- A customer pushes it inward to take a pack from a vending kiosk; it must fall shut unaided. Datum: the axis of the 4 mm rod on which it hangs; x from the kiosk's middle.
- The rod's brackets have inner faces at x = -233.5 and 57.5. They reach 5.5 below the axis and 5.8 behind it.
- Door opening to be covered: x = -234 to 58, from 14 to 110 below the axis. The door's inner face lies 7.2 in front of the axis.
- At 75 degrees it meets two pegs, 68 from the axis, which end at x = -232 and 56 and come from the bin's sides at x = -250.8 and 74.8.
- It carries a roller, 10 across, on an M3 stud, centred 12.5 behind and 82 below the axis, beyond the left end. The roller needs 8 of width.
- Bare fingers push its lower edge. Made 500 times a year.

To fall shut, the flap's weight must hang behind its rod. The top edge of a 1.2 mm DC01 plate is curled forward round the rod, so the plate itself lies 2.3 to 3.5 behind the axis, and gravity presses it against the door.

The lower edge is curled into a bead 10.7 across. That exactly fills the space to the door's inner face, so the bead is the shut stop, and fingers meet a round edge. It ends 120 below the axis, 10 beyond the opening. Its cut edge lies on top, 109 below the axis, where a finger in the opening can touch it, so the blank must be deburred on both faces before it is curled.

The plate runs from x = -238.5 to 68, which covers the opening and reaches over both pegs. Only the curl is shorter: it fits between the brackets with 0.5 free at each end. Its bore is 4.6, so it swings freely on the rod.

A tab 16 wide is folded back at the left end for the roller, with a self-clinching M3 nut. The roller then ends at x = -249, about 2 from the bin's side. The tab's fold and both curls are made on the press brake.

The part in OpenSCAD (millimetres):

```openscad
// Pickup flap. About its rod. It hangs behind the curl, so that its weight swings it shut; the bead below rests on the door's face and spares the hand. A tab carries the roller.

$fn = 96;
eps = 0.01;

CASE = 1.8;  // casing sheet
NUT_M3 = 4.2;
ROLLER_AT = [12.5, -82];
ROLLER_TAB = [16, 15];
GAP = 3;
DOOR_DEPTH = 66;
DOOR_FRONT = -GAP - DOOR_DEPTH;
FACE_IN = DOOR_FRONT + CASE;  // inner side of the door's face
FLAP_X = [-238.5, 68];
FLAP_BOTTOM = 42;
FLAP_T = 1.2;
ROD_D = 4;
ROD_Y = -60;
ROD_Z = 162;
ROD_PLAY = 0.6;
CURL = 260;
FLAP_PLAY = 0.5;
EAR_X = [-235, 59];
EAR_T = 1.5;
TAB_R = 4;

ROLLER_X = FLAP_X[0] - 2 * FLAP_T;

t = FLAP_T;
inner = (ROD_D + ROD_PLAY) / 2;
bead = (ROD_Y + inner + t - FACE_IN) / 2;
shoulder = -9;
centre = [inner + t - bead, FLAP_BOTTOM - ROD_Z + bead];
curl_x = [EAR_X[0] + EAR_T + FLAP_PLAY, EAR_X[1] - EAR_T - FLAP_PLAY];
tab_end = inner + t + ROLLER_TAB[1];

function span(pair) = abs(pair[1] - pair[0]);

function arc(at, r, from, to) =
    let (n = ceil($fn * abs(to - from) / 360))
    [for (i = [0:n]) let (a = from + (to - from) * i / n) at + r * [cos(a), sin(a)]];

// Extrudes a YZ profile along x
module along_x(xs) {
    translate([xs[0], 0, 0])
        rotate([90, 0, 90])
            linear_extrude(span(xs))
                children();
}

// Section of a straight sheet that ends in a curl
module curled(at, radius, turn, end) {
    polygon(concat(
        arc(at, radius, 0, turn),
        arc(at, radius - t, turn, 0),
        [[inner, end], [inner + t, end]]
    ));
}

// Section of the roller's tab, bent from the flap's edge
module tab_section() {
    bend = [ROLLER_X + 2 * t, inner + 2 * t];
    polygon(concat(
        [[ROLLER_X, tab_end + eps]],
        arc(bend, 2 * t, 180, 270),
        [[FLAP_X[0] + t, inner], [FLAP_X[0] + t, inner + t]],
        arc(bend, t, 270, 180),
        [[ROLLER_X + t, tab_end + eps]]
    ));
}

// Side view of the tab, with its rounded end and the roller's hole
module tab_outline() {
    difference() {
        hull() {
            translate([inner - 1, ROLLER_AT[1] - ROLLER_TAB[0] / 2])
                square([1, ROLLER_TAB[0]]);
            for (side = [-1, 1])
                translate([tab_end - TAB_R, ROLLER_AT[1] + side * (ROLLER_TAB[0] / 2 - TAB_R)])
                    circle(TAB_R);
        }
        translate(ROLLER_AT)
            circle(NUT_M3 / 2);
    }
}

module roller_tab() {
    intersection() {
        translate([0, 0, ROLLER_AT[1]])
            linear_extrude(ROLLER_TAB[0] + 2, center = true)
                tab_section();
        along_x([ROLLER_X - 1, FLAP_X[0] + t + 1])
            tab_outline();
    }
}

union() {
    along_x(FLAP_X)
        curled(centre, bead, -CURL, shoulder);
    along_x(curl_x)
        curled([0, 0], inner + t, CURL, shoulder - eps);
    roller_tab();
}
```
